A bench drill press stands on this part. It carries the column and takes work that is too tall for the table. Sizes start from the column's axis and the bench top; the drill's axis lies 154.75 mm in front.

- Column foot: 116 mm across, flat underneath, 45 mm above the bench. Four M8 bolts hold it on a 95 mm circle, at 45° to the middle line.
- Work is clamped round the drill's axis by two M12 bolts, 62 mm to each side. Their heads, 18 mm across flats, must go in from above while the machine is bolted down.
- The work face stays parallel to the foot's seat.
- Thrust: 1,000 N down on the work and up at the spindle, so 155 N m at the foot.
- Two M10 bolts may hold the 30 kg machine to the bench.
- Bench space: 650 mm deep, 400 mm wide. Chips fall on it.
- 5,000 a year.

Thrust bends the base between work and column, so it has to be a stiff, hollow box with two parallel faces. Sand-cast iron gives that shape with 4.5 mm walls and 4 mm ribs, and only the work pad, the foot's seat, the sole and the bolt holes need machining.

The pad is 6 mm thick over the hollow. Its two 14 mm slots end in 22 mm keyholes, which pass an M12 head 20.8 mm across its corners.

A front foot bolt pulls about 155,000 / 67 / 2 + 1,000 / 4 = 1,400 N. Bosses under the seat give each hole 17 mm of thread, where the plain casting would leave 12.5 mm.

The bench holes run through hollow bosses that reach down to the bench, so tightening the bolts squeezes the bosses and doesn't bend the deck. Between the corner feet the wall is arched 6 mm clear, which leaves only feet and bosses to mill level. A rim 3 mm above the deck holds back chips.

The part in FreeCAD (millimetres):

```python
"""Base."""

import math
import FreeCAD as App
import Part
from FreeCAD import Vector

SAND_DRAFT = 1.2
POCKET_DRAFT = 2
CAST_R = 3
SLOT_W, SLOT_Y = 14, 62  # for M12 clamping bolts, in base and table
BASE_X, BASE_Y, BASE_R = (-260, 85), (-107.5, 107.5), 20
BASE_ARCH, BASE_DECK, BASE_RIM, BASE_H = 6, 37, 40, 45
BASE_WALL, BASE_SLOPE, BASE_STEP, BASE_BEAD = 4.5, 8, 2.5, 7
BASE_FOOT, BASE_FOOT_H = (52, 42), 16
PAD_X, PAD_Y, PAD_NOTCH_R, PAD_T = (-231, -49), (-86, 86), 72, 6
BASE_SLOT_X, KEYHOLE_D = (-203, -104), 22
BENCH_HOLE, BENCH_HOLE_D = (-61, 70), 11
BENCH_BOSS = (18, 28)  # bore and outside of the hollow bosses that stand on the bench round its bolts
BASE_RIB_X, BASE_RIB_Y, BASE_RIB_Z, RIB_T = -86, (-17, 17), 20, 4
BASE_WELL_D, BASE_BOSS_D, BASE_BOSS_Z = 66, 16, 28
FOOT_D = 116
FOOT_BOLT_R, FOOT_BOLT_ANGLES = 47.5, (45, 135, 225, 315)
SIDES = (-1, 1)


def tan(angle):
    return math.tan(math.radians(angle))


def polar(r, angle):
    return r * math.cos(math.radians(angle)), r * math.sin(math.radians(angle))


def inset(span, by):
    return span[0] + by, span[1] - by


def about(middle, size):
    return middle - size / 2, middle + size / 2


def arc(r, at, z, start, end):
    return Part.makeCircle(r, Vector(*at, z), Vector(0, 0, 1), start, end)


def joined(arcs):
    """The closed outline through some arcs, with lines across the gaps."""
    edges = []
    for this, following in zip(arcs, arcs[1:] + arcs[:1]):
        edges.append(this)
        start, end = this.Vertexes[-1].Point, following.Vertexes[0].Point
        if start.distanceToPoint(end) > 1e-5:
            edges.append(Part.makeLine(start, end))
    return Part.Wire(edges)


def rounded(us, vs, r):
    """A rounded rectangle, as a function that draws it in by some amount at a height."""
    (u0, u1), (v0, v1) = inset(us, r), inset(vs, r)

    def outline(by, z):
        places = ((u1, v1), (u0, v1), (u0, v0), (u1, v0))
        return joined([arc(r - by, at, z, 90 * i, 90 * i + 90) for i, at in enumerate(places)])
    return outline


def slot(a, b, width):
    """A slot along x from a to b, as a function like that of rounded."""
    def outline(by, z):
        return joined([arc(width / 2 - by, b, z, -90, 90), arc(width / 2 - by, a, z, 90, 270)])
    return outline


def pad(by, z):
    """The work pad, notched round the column foot."""
    r = 5
    (x0, x1), (y0, y1) = inset(PAD_X, r), inset(PAD_Y, r)
    y = math.sqrt((PAD_NOTCH_R + r) ** 2 - x1 ** 2)
    angle = math.degrees(math.atan2(y, -x1))
    notch = [Vector(*polar(PAD_NOTCH_R + by, a), z) for a in (180 + angle, 180, 180 - angle)]
    return joined([
        arc(r - by, (x1, y1), z, 0, 90),
        arc(r - by, (x0, y1), z, 90, 180),
        arc(r - by, (x0, y0), z, 180, 270),
        arc(r - by, (x1, y0), z, 270, 360),
        arc(r - by, (x1, -y), z, 0, angle),
        Part.Arc(*notch).toShape(),
        arc(r - by, (x1, y), z, -angle, 0),
    ])


def level(shape, z):
    """The edges that lie at one height."""
    return [e for e in shape.Edges if abs(e.BoundBox.ZMin - z) < 0.1 and abs(e.BoundBox.ZMax - z) < 0.1]


def drafted(outline, z, height, angle, r=0):
    """A boss or pocket that narrows away from its outline at z, with its far edge rounded."""
    by = abs(height) * tan(angle)
    form = Part.makeLoft([outline(0, z), outline(by, z + height)], True, True)
    if r:
        form = form.makeFillet(r, level(form, z + height))
    return form


def drafted_disc(d, at, z, height, angle, r=0):
    """The same on a round outline."""
    far = d / 2 - abs(height) * tan(angle)
    form = Part.makeCone(d / 2, far, abs(height), Vector(*at, z), Vector(0, 0, math.copysign(1, height)))
    if r:
        form = form.makeFillet(r, level(form, z + height))
    return form


def corners(shape):
    """The sharp outside edges, in order of their middles."""
    found = []
    for edge in shape.Edges:
        middle = edge.valueAt(edge.getParameterByLength(edge.Length / 2))
        faces = shape.ancestorsOfType(edge, Part.Face)
        first, second = (face.normalAt(*face.Surface.parameter(middle)).normalize() for face in (faces[0], faces[-1]))
        if first.cross(second).Length < 0.25:
            continue
        # beside an outside corner this point is in the open, beside an inside corner it is in the solid
        if not shape.isInside(middle + (first - second) * 0.05, 1e-4, False):
            found.append(([round(v, 3) for v in (middle.x, middle.y, middle.z)], edge))
    return [edge for _, edge in sorted(found, key=lambda item: item[0])]


def base_wall(by):
    """The outline of the base's wall at its lower edge, drawn in."""
    return rounded(inset(BASE_X, BASE_STEP + by), inset(BASE_Y, BASE_STEP + by), BASE_R - BASE_STEP - by)


BENCH_HOLES = [(BENCH_HOLE[0], side * BENCH_HOLE[1]) for side in SIDES]


def base_outside():
    """As cast, parted along the arch between its feet."""
    bead = BASE_STEP + (BASE_DECK - BASE_ARCH) * tan(BASE_SLOPE) + BASE_BEAD + 1
    floor = BASE_DECK - 1

    # corner feet
    outline = rounded(BASE_X, BASE_Y, BASE_R)
    feet = drafted(outline, BASE_ARCH, BASE_FOOT_H - BASE_ARCH, BASE_SLOPE, 1.5)
    feet = feet.fuse(drafted(outline, BASE_ARCH, -BASE_ARCH, SAND_DRAFT))
    for xs, ys in ((inset(BASE_X, BASE_FOOT[0]), inset(BASE_Y, -BASE_R)), (inset(BASE_X, -BASE_R), inset(BASE_Y, BASE_FOOT[1]))):
        for height in (BASE_FOOT_H, -BASE_ARCH):
            feet = feet.cut(drafted(rounded(xs, ys, 5), BASE_ARCH, height, -BASE_SLOPE))

    base = drafted(base_wall(0), BASE_ARCH, BASE_RIM - BASE_ARCH, BASE_SLOPE, CAST_R).fuse(feet)
    base = base.cut(drafted(rounded(inset(BASE_X, bead), inset(BASE_Y, bead), 7), BASE_DECK, BASE_RIM - BASE_DECK, -25))

    # work pad and seat of the column foot
    base = base.fuse(drafted(pad, BASE_DECK, BASE_H - BASE_DECK, 3))
    base = base.fuse(drafted_disc(FOOT_D + 3, (0, 0), BASE_DECK, BASE_H - BASE_DECK, 3)).removeSplitter()
    base = base.makeFillet(CAST_R, level(base, BASE_DECK))

    for side in SIDES:
        ends = [(x, side * SLOT_Y) for x in BASE_SLOT_X]
        base = base.cut(drafted(slot(*ends, SLOT_W), floor, BASE_H, -POCKET_DRAFT))
        base = base.cut(drafted_disc(KEYHOLE_D, ends[0], floor, BASE_H, -POCKET_DRAFT))

    # stock for the bench bosses, which the core trims to size
    for place in BENCH_HOLES:
        base = base.fuse(Part.makeCylinder(BENCH_BOSS[1] / 2 + 2, BASE_FOOT_H, Vector(*place, 0)))
    return base


def base_core():
    """The hollow underside, with ribs and the bosses of the foot's bolts and the bench's."""
    ceiling, roof = BASE_DECK - BASE_WALL, BASE_H - PAD_T - BASE_DECK + BASE_WALL
    room = drafted(base_wall(BASE_WALL - BASE_ARCH * tan(BASE_SLOPE)), 0, ceiling, BASE_SLOPE)
    room = room.fuse(drafted(rounded((PAD_X[0] + 5, BASE_RIB_X - 7), inset(PAD_Y, 5), 5), ceiling, roof, BASE_SLOPE))
    # the well is turned so that the seam of its wall falls in a rib
    well = drafted_disc(BASE_WELL_D, (0, 0), ceiling, roof, BASE_SLOPE)
    seam = math.degrees(math.asin(BASE_RIB_Y[1] / (BASE_WELL_D / 2)))
    room = room.fuse(well.rotated(Vector(0, 0, 0), Vector(0, 0, 1), seam))

    ribs = [
        drafted(rounded(xs, ys, 1), BASE_RIB_Z, BASE_H - BASE_RIB_Z, -POCKET_DRAFT)
        for xs, ys in (*[(BASE_X, about(y, RIB_T)) for y in BASE_RIB_Y], (about(BASE_RIB_X, RIB_T), BASE_Y))
    ]
    room = room.cut(ribs[0].multiFuse(ribs[1:]).removeSplitter())
    for angle in FOOT_BOLT_ANGLES:
        room = room.cut(drafted_disc(BASE_BOSS_D, polar(FOOT_BOLT_R, angle), ceiling, BASE_BOSS_Z - ceiling, POCKET_DRAFT))
    for place in BENCH_HOLES:
        room = room.cut(drafted_disc(BENCH_BOSS[1], place, 0, BASE_H, -POCKET_DRAFT))
    room = room.removeSplitter().Solids[0]
    room = room.makeFillet(CAST_R, [e for e in corners(room) if BASE_ARCH < e.CenterOfMass.z < BASE_H])

    bores = [drafted_disc(BENCH_BOSS[0], place, 0, ceiling, POCKET_DRAFT, CAST_R) for place in BENCH_HOLES]
    return Part.makeCompound([room] + bores)


base = base_outside().cut(base_core())
for angle in FOOT_BOLT_ANGLES:
    base = base.cut(Part.makeCylinder(8 / 2, BASE_H, Vector(*polar(FOOT_BOLT_R, angle), 0)))
for place in BENCH_HOLES:
    base = base.cut(Part.makeCylinder(BENCH_HOLE_D / 2, BASE_H, Vector(*place, 0)))

result = base.removeSplitter()
Part.show(result)
```
